This part closes a mini stapler's magazine from above and swings back for loading. Distances are ahead of the hinge axis, heights from it.

- Pin: 2.4 mm. Cap lugs on the same pin span 11 mm.
- Magazine: 13 mm wide inside, floor at −3.5 mm, staple crowns at 2.5 mm. The floor reaches 6 mm behind the hinge axis. Each wall has a latch window, 3.2 × 1.2 mm, centred at 44 mm with its top edge at 5.6 mm.
- Nose stops: from 49 to 49.8 mm, with a ledge at 6.7 mm in a notch 6.8 mm wide. A 4.2 mm gap between the stops splits the ledge in the middle.
- A blade 0.4 mm thick runs down behind the stops and needs guiding from the rear. Its window is 6.4 mm wide; this part must reach through it to limit the blade's rise.
- Cap spring: 6.8 mm inside, at 24 mm, pressing down with 6 to 10 N.
- Feed spring: 0.3 mm wire, anchored near 44 mm, 4.9 mm high.
- It must open 115 degrees and stop there, at least 400 times.
- Quantity: 500,000 a year, indoors.

The latch has to spring, so this is 0.6 mm C45, formed soft in a progressive die, then hardened, tempered and nickel plated.

It is an inverted channel 12.7 mm wide, and its lower edges run 0.4 mm above the crowns to keep the staples down. In front, slots free the sides as two fingers. A tab on each, bent out 30 degrees, catches 0.4 mm deep in the window. With 13.5 mm of finger, that strains the steel 1.5 × 0.6 × 0.4 / 13.5² = 0.2%, about 415 MPa, too much for soft steel. The fingers' ends stand 0.8 mm behind the stops at their lower edge and guide the blade.

A 6 mm wide tongue passes through the blade's window and rests on the ledge. It bends at each opening, so the slots end round to avoid starting a crack.

A boss centres the cap spring and a curl holds the feed spring. At 115 degrees, two heels land on the magazine's floor behind the pin.

CAD program (CadQuery, mm):

```python
"""Cover frame."""

from math import cos, radians, sin
import cadquery as cq


def turned(y, z, angle):
    """A point (y, z), lifted about the hinge."""
    a = radians(angle)
    return y * cos(a) + z * sin(a), z * cos(a) - y * sin(a)


REACH = 49
PIN_D = 2.4
OPEN = 115
FIT = 0.1
PIN_HOLE = PIN_D + FIT
CHANNEL = 13
LEG = 6
FLOOR, MAG_TAIL = -3.5, 6  # the hinge lies near the middle of the blade's stroke
LEDGE = FLOOR + 10.2
LATCH_Y = -44
LATCH_TOP = FLOOR + 9.1
FRAME_T, FRAME_R, FRAME_X = 0.6, 0.9, 6.35
WEB_FRONT, FRAME_BACK, FRAME_LOW, FRAME_TOP = -REACH + 2, -7.5, FLOOR + LEG + 0.4, LEDGE + FRAME_T
FINGER_ROOT, FINGER_TOP, ROOT_R = -30.5, LEDGE - FRAME_R, 0.9  # the slots between web and fingers end round
CATCH_W, CATCH_L, CATCH_ANGLE = 2.4, 0.85, 30  # a tab on each finger; its end holds in the window at 60 degrees
CATCH_Z = LATCH_TOP - (CATCH_L + (FRAME_X + FRAME_R - CHANNEL / 2) * sin(radians(CATCH_ANGLE))) / cos(radians(CATCH_ANGLE))
CATCH_CUT = [(LATCH_Y + s * (CATCH_W / 2 + 0.8), z, 0.3) for s, z in ((1, FINGER_TOP), (1, CATCH_Z), (-1, CATCH_Z), (-1, FINGER_TOP))]
GUIDE = [(-REACH + 1.1, FINGER_TOP, 0.3), (-REACH + 0.8, FRAME_LOW, 0.3)]  # the fingers' ends guide the blade from behind
HEEL = [(*turned(y, FLOOR + 0.07, -OPEN), r) for y, r in ((3.5, 3), (MAG_TAIL, 0.5))]  # lands on the magazine's floor
FRAME_SIDE = [*GUIDE, (-4.5, FRAME_LOW, 1), (-2.4, -2.7, 2), (3, -2.7, 2.4), *HEEL, (FRAME_BACK + 1.2, FINGER_TOP, 1)]
WEB_X, TONGUE_X, TONGUE_Y = FRAME_X - FRAME_T - FRAME_R, 3, -REACH - 1
WEB = [(WEB_X, FINGER_ROOT), (WEB_X, WEB_FRONT, 0.5), (TONGUE_X, WEB_FRONT, 0.3), (TONGUE_X, TONGUE_Y, 0.8)]
CURL_Y, CURL_W, CURL_R, CURL_ANGLE, CURL_END, CURL_CUT = -45.6, 1.4, 1.7, 150, 0.3, (3, 6.4)
BOSS_Y, BOSS_D, BOSS_H = -24, 4, 0.9  # seat of the cap spring


def both(half):
    """A whole outline from its right half."""
    return half + [(-u, *rest) for u, *rest in reversed(half) if u]


def outline(corners):
    """A sketch with rounded corners."""
    sketch = cq.Sketch().face(cq.Wire.makePolygon([cq.Vector(c[0], c[1], 0) for c in corners], close=True))
    for u, v, r in (c for c in corners if len(c) == 3):
        sketch = sketch.reset().vertices(cq.selectors.NearestToPointSelector((u, v, 0))).fillet(r)
    return sketch.reset()


def emboss(d, h, at, way):
    """A round emboss with walls at 45 degrees."""
    return cq.Workplane(obj=cq.Solid.makeCone(d / 2 + h, d / 2, h, cq.Vector(*at), cq.Vector(*way)))


def bent(plane, start, way, t, r, angle, end):
    """The section of a tab that bends clockwise and runs on straight."""
    (u, v), (du, dv) = start, way
    center_u, center_v = u + dv * (r + t / 2), v - du * (r + t / 2)

    def at(radius, turn, on=0):
        p, q = turned(du * on - dv * radius, dv * on + du * radius, turn)
        return center_u + p, center_v + q

    return (
        plane.moveTo(*at(r, 0))
        .threePointArc(at(r, angle / 2), at(r, angle))
        .lineTo(*at(r, angle, end))
        .lineTo(*at(r + t, angle, end))
        .lineTo(*at(r + t, angle))
        .threePointArc(at(r + t, angle / 2), at(r + t, 0))
        .close()
    )


inner = FRAME_X - FRAME_T

# channel; its edges keep the staples down
back = cq.Workplane("XZ", origin=(0, FRAME_BACK, 0))
channel_outside = outline(both([(FRAME_X, FRAME_LOW), (FRAME_X, FRAME_TOP, FRAME_R + FRAME_T)]))
channel_inside = outline(both([(inner, FRAME_LOW), (inner, LEDGE, FRAME_R)]))
frame = back.placeSketch(channel_outside).extrude(FRAME_BACK - FINGER_ROOT)
frame = frame.cut(back.placeSketch(channel_inside).extrude(FRAME_BACK - FINGER_ROOT))

# round ends of the slots, which the bends fan out
root = cq.Location(cq.Plane((WEB_X, FINGER_ROOT, FINGER_TOP), (0, 1, 0), (1, 0, 1)))
sections = []
for h in (FRAME_R / 2, FRAME_R + 2 * FRAME_T):
    circle = cq.Wire.makeCircle(ROOT_R, cq.Vector(0, 0, h), cq.Vector(0, 0, 1))
    stretch = cq.Matrix([[1, 0, 0, 0], [0, h / ROOT_R, 0, 0], [0, 0, 1, 0]])
    sections.append(circle.transformGeometry(stretch).moved(root))
slot_end = cq.Workplane(obj=cq.Solid.makeLoft(sections))
frame = frame.cut(slot_end).cut(slot_end.mirror("YZ"))

# web and tongue
web = cq.Workplane("XY", origin=(0, 0, LEDGE)).placeSketch(outline(both(WEB))).extrude(FRAME_T)
web = web.cut(
    cq.Workplane("XY", origin=(0, CURL_Y, LEDGE)).box(*CURL_CUT, FRAME_T, centered=(True, False, False))
)
frame = frame.union(web)

# curl that keeps the feed spring's loop through the whole swing
curl = bent(
    cq.Workplane("YZ"), (CURL_Y, LEDGE + FRAME_T / 2), (1, 0), FRAME_T, CURL_R, CURL_ANGLE, CURL_END
).extrude(CURL_W / 2, both=True)
frame = frame.union(curl)

frame = frame.union(emboss(BOSS_D, BOSS_H, (0, BOSS_Y, FRAME_TOP), (0, 0, 1)))
frame = frame.cut(emboss(BOSS_D, BOSS_H, (0, BOSS_Y, LEDGE), (0, 0, 1)))

# sides: a lug with a heel at the back; in front a finger that latches, and guides the blade
side = cq.Workplane("YZ", origin=(inner, 0, 0)).placeSketch(outline(FRAME_SIDE + CATCH_CUT)).extrude(FRAME_T)
catch = bent(
    cq.Workplane("XZ", origin=(0, LATCH_Y, 0)),
    (inner + FRAME_T / 2, CATCH_Z), (0, 1), FRAME_T, FRAME_R, CATCH_ANGLE, CATCH_L,
).extrude(CATCH_W / 2, both=True)
side = side.union(catch)
frame = frame.union(side).union(side.mirror("YZ"))

frame = frame.cut(cq.Workplane("YZ").circle(PIN_HOLE / 2).extrude(FRAME_X + 1, both=True))

result = frame
```
